- Each contact gap of a 690 V, 250 A switch needs a chamber that holds three steel arc plates and leads hot gas away from the terminal behind it.
- Datum: the pole's middle, on the fixed bar's top; y along the bar toward the terminal, z up.
- Arc plates: 21 × 10.5 × 1, front edges at y = 21.2, centred at z = 3, 6 and 9. A notch in the front edge, 15.2 wide and 8 deep, lets the bridge through.
- Moving bridge: reaches y = 24.5 and z = 13.5. It is lowered in from the front after the chute.
- Base ribs: end stops at y = 21.0 and 38.0, side ribs 24.8 apart. The rear pair leaves a gap, 22.5 wide at the bar and 23.5 at the terminal cover (z = 53.5), which the chute must shut.
- Terminal cover: over the pole's middle a slot 9 wide runs from its edge at y = 35 to y = 41. In it lies a snap finger 6 wide, its underside at z = 54.8.
- Gas leaves to both sides between y = 32 and 37.5, then down past the bar.
- Front-plate ribs hold down at z = 30.2, 9.7 to 11.7 either side of the middle.
- 160,000 a year.

Gas must go sideways and down, never to the terminal or the operator, and that sets the form. The chute is injection moulded in flame-retardant glass-filled polyamide, since it must insulate between live parts and carry fine grooves.

- The back wall, 24.4 wide and 2 thick, overlaps the rear ribs by 0.5 to 0.9 mm a side. It is 53.3 tall and ends 0.2 below the terminal cover.
- The wall alone would not shut the terminal off at the cover's slot: it leaves 1.5 under the snap finger, and the slot runs on 3.3 behind the wall, so gas could pass. A ledge 11 wide and 1.5 thick, flush with the wall's top and reaching back to y = 42, closes the slot from below. It overlaps the slot's end and both its sides by 1.
- A roof 15 above the bar turns the gas back. A flue 2.9 wide, cut through both side walls behind the plates, lets it out.
- The roof starts 3.8 behind the mouth. The bridge reaches in 3.3, so it can be lowered past.
- Side walls 3 thick have grooves 1.5 deep for the plates. The walls rise to 30, where the front plate's ribs hold them.

Channel and grooves open toward the contacts, so one core forms them. The ledge points straight away from them, so the other mould half forms it. A slide from the bar's side forms the flue.

The part in build123d (millimetres):

```python
"""Arc chute. Drawn lying on its back wall, which shuts the terminal off up to its cover. A ledge behind the wall closes the slot in the cover. The roof turns the gas into the flue.

Here y is the height above the bar, and z runs from the back face, 37.7 from the pole's middle, toward the contacts.
"""

from build123d import *

DRAFT, WALL = 0.5, 2.5
DEPTH = 75.5
STEP = 4.5
RIM = DEPTH - STEP - WALL
COPPER = 4
BAR_Z = 11
BAR_TOP = BAR_Z + COPPER
CHUTE_W = 24.4
CHUTE_L = 16.5
CHUTE_H = 30
CHUTE_BACK = 2
FLUE = 2.9
FLUE_H = 15
LEDGE_W, LEDGE_L, LEDGE_T = 11, 4.3, 1.5  # under the terminal cover's slot, which is 9 wide and runs on 3.3 behind the wall
SPLITTER_W, SPLITTER_L, SPLITTER_T, SPLITTER_Z = 21, 10.5, 1, (3, 6, 9)
CUT = Mode.SUBTRACT


def drawn(sketch, z0, z1, mode=Mode.ADD, on=Plane.XY):
    """Extrudes a sketch from z0 to z1, narrowing by the draft."""
    solids = [Solid.extrude(face, (0, 0, z1 - z0)) for face in sketch.faces()]
    solids = [s.draft(s.faces() - s.faces().filter_by(Plane.XY), Plane.XY, DRAFT if z1 > z0 else -DRAFT) for s in solids]
    add([on.offset(z0) * s for s in solids], mode=mode)


def blocks(places, w, h, z0, z1, mode=Mode.ADD, r=0, on=Plane.XY):
    """Drafted ribs, pads or pockets, w x h at z0."""
    with BuildSketch(mode=Mode.PRIVATE) as plan, Locations(*places):
        RectangleRounded(w, h, r) if r else Rectangle(w, h)
    drawn(plan.sketch, z0, z1, mode, on)


def flue():
    """Behind the arc plates, open to both sides."""
    with BuildPart() as room:
        blocks([(0, CHUTE_BACK + FLUE / 2)], 2 * CHUTE_W, FLUE, 0, -FLUE_H, on=Plane.XZ)
    return room.part


tall = RIM - BAR_TOP - 0.2
with BuildPart() as chute:
    blocks([(0, CHUTE_H / 2)], CHUTE_W, CHUTE_H, 0, CHUTE_L)
    blocks([(0, tall / 2)], CHUTE_W, tall, 0, CHUTE_BACK)
    blocks([(0, tall - LEDGE_T / 2)], LEDGE_W, LEDGE_T, 0, -LEDGE_L)
    for y, h, floor in [(0, 2 * FLUE_H, CHUTE_BACK + 0.5), (FLUE_H + WALL + CHUTE_H / 2, CHUTE_H, CHUTE_BACK), (FLUE_H, FLUE_H, CHUTE_L - 3.8)]:
        blocks([(0, y)], CHUTE_W - 6, h, CHUTE_L, floor, CUT)
    blocks([(0, z) for z in SPLITTER_Z], SPLITTER_W + 0.4, SPLITTER_T + 0.35, CHUTE_L, CHUTE_L - SPLITTER_L - 0.1, CUT)
    add(flue(), mode=CUT)

result = chute.part
```
